Body of a hollow robot joint, which also carries the next arm link at right angles. Three per robot, 150 a year.

- Datum: the joint axis z, positive toward the output, crossed at z = 0 by the link's axis x.
- Reducer: seat at z = 32, flange 110 mm, pilot 90 × 4 mm, twelve M4 on 102 mm.
- Motor stator: 85 mm outside, iron from z = 3 to 21, windings 5.5 mm longer each way.
- End shield: pilot 82 mm, face at z = −6, three M4 on 94 mm.
- Output hub: 116 mm, its face at z = 62, sealed by a lip in a 2 mm gap.
- Rear cap: 116 mm, meeting a rim that crosses the axis at z = −39, tilted 22°.
- Link: spigot 92 × 12 mm, shoulder at x = 70.85, six radial M4 screws 6.5 mm in.
- Cables pass from the rear space into the link.
- Torque: 120 N m, peak 204.

Two hollows cross in this body, and milling them from solid would turn most of the block into chips. At 150 a year an investment casting in A356 suits, with only the seats and screw holes machined.

- The barrel is 116 mm outside, flush with hub and cap, with a 4 mm wall at the rear, 3.5 mm behind the link's socket.
- A web from z = 12 to 32 carries the reducer. Its depth gives the M4 threads 8.5 mm of metal.
- Below it a 93 mm sleeve surrounds the stator with about 4 mm of wall. Three ribs beside the sleeve hold the end shield's screws.
- Round the reducer only 2.7 mm remains, and 2.2 mm behind the link's socket; the load passes through the web there, not this rim.
- The link's socket is 104 mm outside, which leaves 6 mm round the spigot for countersunk screws.
- A 34 mm window behind the socket lets the cables through.
- The end stops at z = 60, for the seal's gap.

The part in build123d (millimetres):

```python
"""Large housing."""

import math
from types import SimpleNamespace
from build123d import *

UP = (Align.CENTER, Align.CENTER, Align.MIN)
DOWN = (Align.CENTER, Align.CENTER, Align.MAX)
CUT = Mode.SUBTRACT
PITCH = {2.5: 0.45, 3: 0.5, 4: 0.7, 5: 0.8, 6: 1, 8: 1.25, 10: 1.5, 12: 1}
CLEAR = {2.5: 2.9, 3: 3.4, 4: 4.5, 5: 5.5, 6: 6.6, 8: 9, 10: 10.5}


def sin(degrees):
    return math.sin(math.radians(degrees))


def cos(degrees):
    return math.cos(math.radians(degrees))


def polar(r, angle):
    return (r * cos(angle), r * sin(angle))


def circle_of(d, count, start=0):
    return [polar(d / 2, start + k * 360 / count) for k in range(count)]


BOARD_T = 1.6
SHOULDER_X = 135.85
WRIST = 94.65
RIM_SLANT = 22
SEAL_GAP = 2
WASHER_H = 1
SHIELD_ANGLE = 90
PLUG_H = 2.5
BRAKE_SOCKET_ANGLE = 50
READING_GAP, RING_T, RING_HUB = 0.9, 2.5, 4.5  # output encoder
LARGE = SimpleNamespace(
    size="Large", r=58, wall=4, out=65, face=62, branch=SHOULDER_X - 65, branch_d=104, socket=92, spigot=12, radial=6.5, radial_l=12, window=34, rim=39, cap=63, m=4,
    gear_d=110, gear_pcd=102, seat=32, ring=18, ring_screw=25, web=20, pilot=90, pilot_h=4, out_d=86, out_pcd=77, out_bore=64, hub_grip=9, hub_screw=16, wave=(44, 56), recess=60, mouth=73,
    stator=85, gap=63, rotor=51, stack=(3, 21), winding=5.5, sleeve=93, neck=82, back=-6, bearing=(25, 37, 7), front=57, step=28, bore=19, seal=(30, 47, 7), steady=(15, 21, 4),
    shield=102, pcd=94, shield_screw=20, brake=(78, 13), standoffs=(20, 10), drive=104, tube=(17.462, 12.5), way=50, loop=22, core=3, phase=2,
    circlip=(38.2, 2.3, 1.5), plug=4.5, row=6.5, bolts=12, radials=6, tight=0.026, rated=120, peak=204, speed=120)  # 1.9 N m x 100 x 0.65 = 123, under the reducer's 140; the level arm with its load asks about 100
SMALL = SimpleNamespace(
    size="Small", r=38, wall=3, out=48, face=45.5, branch=WRIST - 48, branch_d=70, socket=60, spigot=8, radial=4.5, radial_l=10, window=24, rim=27, cap=52, m=3,
    gear_d=70, gear_pcd=64, seat=25, ring=11, ring_screw=16, web=10, pilot=56, pilot_h=3, out_d=50, out_pcd=44, out_bore=36, hub_grip=7, hub_screw=12, wave=(34, 41), recess=32, mouth=53,
    stator=50, gap=35, rotor=26, stack=(8, 16), winding=4, sleeve=56, neck=47.5, back=1, bearing=(15, 24, 5), front=42, step=17, bore=11, seal=(20, 28, 4), steady=(8, 12, 3.5),
    shield=65, pcd=57, shield_screw=16, brake=(48, 10), standoffs=(15, 15), drive=67, tube=(9.525, 6.22), way=31, loop=16, core=2, phase=1.4,
    circlip=(25.1, 1.75, 1), plug=3.2, row=5.5, bolts=8, radials=8, tight=0.022, rated=10, peak=28, speed=180)
for j in (LARGE, SMALL):
    j.case_screws = circle_of(j.gear_pcd, j.bolts, 180 / j.bolts)
    j.hub_screws = circle_of(j.out_pcd, j.bolts, 180 / j.bolts + 180 / j.radials)
    j.end = j.face - SEAL_GAP  # the housing's end
    j.rear = j.back - 1 - j.bearing[2]  # the rear bearing
    j.shield_z = j.rear - 2
    j.drive_z = j.shield_z - j.standoffs[0]
    j.boss_z = j.drive_z - BOARD_T - j.standoffs[1]
    j.socket_z = j.drive_z - BOARD_T - 3.4
    j.plug_z = j.socket_z - PLUG_H
    j.tail = j.drive_z + 1.5  # the rotor shaft's end
    j.tube_z = j.drive_z - BOARD_T - READING_GAP - RING_T - RING_HUB
    j.floor = j.front + j.bearing[2] + WASHER_H  # of the hub's bearing seat
    j.leads = (j.stator / 2 - 2.2 - j.phase / 2, j.brake[0] / 2 + 0.5 + j.phase)  # radii at which the phase leads leave the winding and pass the brake
    j.motor_socket, j.brake_socket = (j.leads[1] - 2, -6 - 6 * j.phase), polar(j.way - 12, BRAKE_SOCKET_ANGLE)


def facing(at, way, x=None):
    """A place at a point, with its z along way."""
    return Location(Plane(origin=at, z_dir=way, x_dir=x) if x else Plane(origin=at, z_dir=way))


def rounds(d, z0, z1, at=((0, 0),), mode=Mode.ADD, plane=Plane.XY):
    with Locations(*(plane.location * Pos(x, y, min(z0, z1)) for x, y in at)):
        Cylinder(d / 2, abs(z1 - z0), align=UP, mode=mode)


def holes(d, z0, z1, at=((0, 0),), plane=Plane.XY):
    rounds(d, z0, z1, at, CUT, plane)


def drilled_depth(m, depth):
    return depth + 3 * PITCH[m]


def tapped(m, depth, mouths):
    """Blind threads; each mouth's z points out of the metal."""
    core = (m - PITCH[m]) / 2
    with Locations(*mouths):
        Cylinder(m / 2, depth, align=DOWN, mode=CUT)
        Cylinder(core, drilled_depth(m, depth), align=DOWN, mode=CUT)


def outline(points, plane=Plane.XY):
    """A sketch through corners (x, y) or (x, y, radius)."""
    with BuildSketch(plane, mode=Mode.PRIVATE) as sketch:
        with BuildLine():
            Polyline(*(p[:2] for p in points), close=True)
        make_face()
        for x, y, radius in (p for p in points if len(p) > 2):
            fillet(sketch.vertices().sort_by_distance((x, y, 0))[0], radius)
    return sketch.sketch


def turned(profile, mode=Mode.ADD):
    """A revolve about z of corners (radius, z) or (radius, z, fillet)."""
    revolve(outline(profile, Plane.XZ), Axis.Z, mode=mode)


def radial_places(j, socket, d):
    return [socket * Rot(0, 0, (k + 0.5) * 360 / j.radials) * Pos(d / 2, 0, j.radial) * Rot(0, 90, 0) for k in range(j.radials)]


def sunk_d(m):
    return 2.24 * m + 0.6


def socket_screws(j, socket):
    with Locations(*radial_places(j, socket, j.branch_d + 2)):
        CounterSinkHole(CLEAR[j.m] / 2, sunk_d(j.m) / 2 + 1, (j.branch_d - j.socket) / 2 + 2, 90)


def socket_bore(j, socket):
    """Bore with a lead-in of 0.5."""
    with Locations(socket):
        Cylinder(j.socket / 2, j.spigot + 0.5, align=UP, mode=CUT)
        Cone(j.socket / 2 + 0.5, j.socket / 2, 0.5, align=UP, mode=CUT)


def branch_socket(length):
    return facing((length, 0, 0), (-1, 0, 0), (0, 0, 1))


def slanted(depth, angle):
    return Plane((0, 0, -depth), z_dir=(sin(angle), 0, cos(angle)))


def housing_form(j, stock=0):
    """The casting's outside and its three hollows (front, rear, branch), with stock on the faces that are machined."""
    low, web, inner = -j.cap - 20, j.seat - j.web, j.r - j.wall
    with BuildPart(mode=Mode.PRIVATE) as outside:
        with Locations(Pos(0, 0, low) * Rot(0, 0, 180)):
            Cylinder(j.r, j.end + stock - low, align=UP)
        split(bisect_by=slanted(j.rim, RIM_SLANT), keep=Keep.TOP)
        with BuildPart():
            rounds(j.branch_d, 0, j.branch + stock, plane=Plane.YZ)
            holes(2 * inner, low, j.out)
    with BuildPart(mode=Mode.PRIVATE) as front:
        steps = [(j.gear_d + 0.6, j.out, j.seat + stock), (j.pilot, j.seat + stock, j.seat - j.pilot_h - 0.3 + stock), (j.stator + 0.05, j.seat - j.pilot_h - 0.3 + stock, j.stack[0] + stock), (j.neck, j.stack[0] + stock, j.back - stock)]
        turned([(0, j.out), *(p for d, a, b in steps for p in ((d / 2 - stock, a), (d / 2 - stock, b))), (0, j.back - stock)])
    with BuildPart(mode=Mode.PRIVATE) as rear:
        turned([(0, low), (inner, low), (inner, web, 0.8), (j.sleeve / 2, web, 1.5), (j.sleeve / 2, j.back - stock), (0, j.back - stock)])
        for a in range(SHIELD_ANGLE, 360, 120):  # ribs that carry the end shield's screws
            with Locations(Rot(0, 0, a) * Pos((j.sleeve / 2 + j.r) / 2 - 1, 0, j.back - stock)):
                Box(j.r - j.sleeve / 2 + 2, 2 * j.m, j.out, align=UP, mode=CUT)
    with BuildPart(mode=Mode.PRIVATE) as side:
        rounds(j.socket - 3, 0, j.branch + 5, plane=Plane.YZ)
        holes(2 * j.r - 1, low, j.out)
        rounds(j.window, j.sleeve / 2 + 2, j.branch, plane=Plane.YZ)
    return outside.part, front.part, rear.part, side.part


j = LARGE

outside, *hollows = housing_form(j)
with BuildPart() as housing:
    add(outside)
    for hollow in hollows:
        add(hollow, mode=CUT)
    socket_bore(j, branch_socket(j.branch))
    socket_screws(j, branch_socket(j.branch))
    tapped(j.m, 2 * j.m + 0.5, [Pos(x, y, j.seat) for x, y in j.case_screws])
    tapped(j.m, 2 * j.m + 0.5, [facing((x, y, j.back), (0, 0, -1)) for x, y in circle_of(j.pcd, 3, SHIELD_ANGLE)])

result = housing.part
```
